Two small windows glow in the nose of a toy rover, and this is the piece that fills each one; 240 a year. Three white LEDs sit about 10 mm behind it, and from outside it should read as one even bar of light.

Its pocket is 12.9 mm wide and 3.4 mm high, and goes 2.7 mm into the nose. The nose is an arc of 135 mm radius about the rover's centreline, and the pocket runs from 24.8 to 37.7 mm off that line, with ends parallel to it. At the back a narrow ledge stops the piece, around a chamber 11.3 x 3 mm. The frame round the pocket stands 0.3 mm out of the nose. The piece is glued in and carries no load. Use is indoors.

Opal acrylic scatters the three points of light into one bar, and 3 mm of it is enough depth with 10 mm of open chamber behind.

The front must follow the nose's arc. If I cut the bar face-on, the sheet would give it a flat front. I lay it on its side instead: the 3 mm sheet becomes the bar's height, and the laser cuts the curved front and back in one pass, with no further work.

The bar is 12.5 mm long, which leaves 0.2 mm for glue all round. It is 3 mm deep in a 2.7 mm pocket, so its front lies flush with the frame. Its upper and lower faces are alike, so the same piece turned over fits the other side.

The model, in CadQuery:

```python
"""Light bar."""

import cadquery as cq

SHEET = 3
BUMPER_NOSE = -94.5
BUMPER_ARC = 135
BAR_X = (25, 37.5)
BAR_PROUD = 0.3
BAR_DEPTH = 3


def bar_strip(beyond, proud, sunk):
    """A strip along the bumper's arc: so much longer than a light bar at each end, and so far out of the bumper's face and into it."""
    return (
        cq.Sketch()
        .push([(0, BUMPER_NOSE + BUMPER_ARC)])
        .circle(BUMPER_ARC + proud)
        .circle(BUMPER_ARC - sunk, mode="s")
        .reset()
        .push([(sum(BAR_X) / 2, BUMPER_NOSE)])
        .rect(BAR_X[1] - BAR_X[0] + 2 * beyond, 40, mode="i")
        .reset()
    )


bar = (
    cq.Workplane("XY", origin=(0, 0, -SHEET / 2))
    .placeSketch(bar_strip(0, BAR_PROUD, BAR_DEPTH - BAR_PROUD))
    .extrude(SHEET)
)

result = bar
```
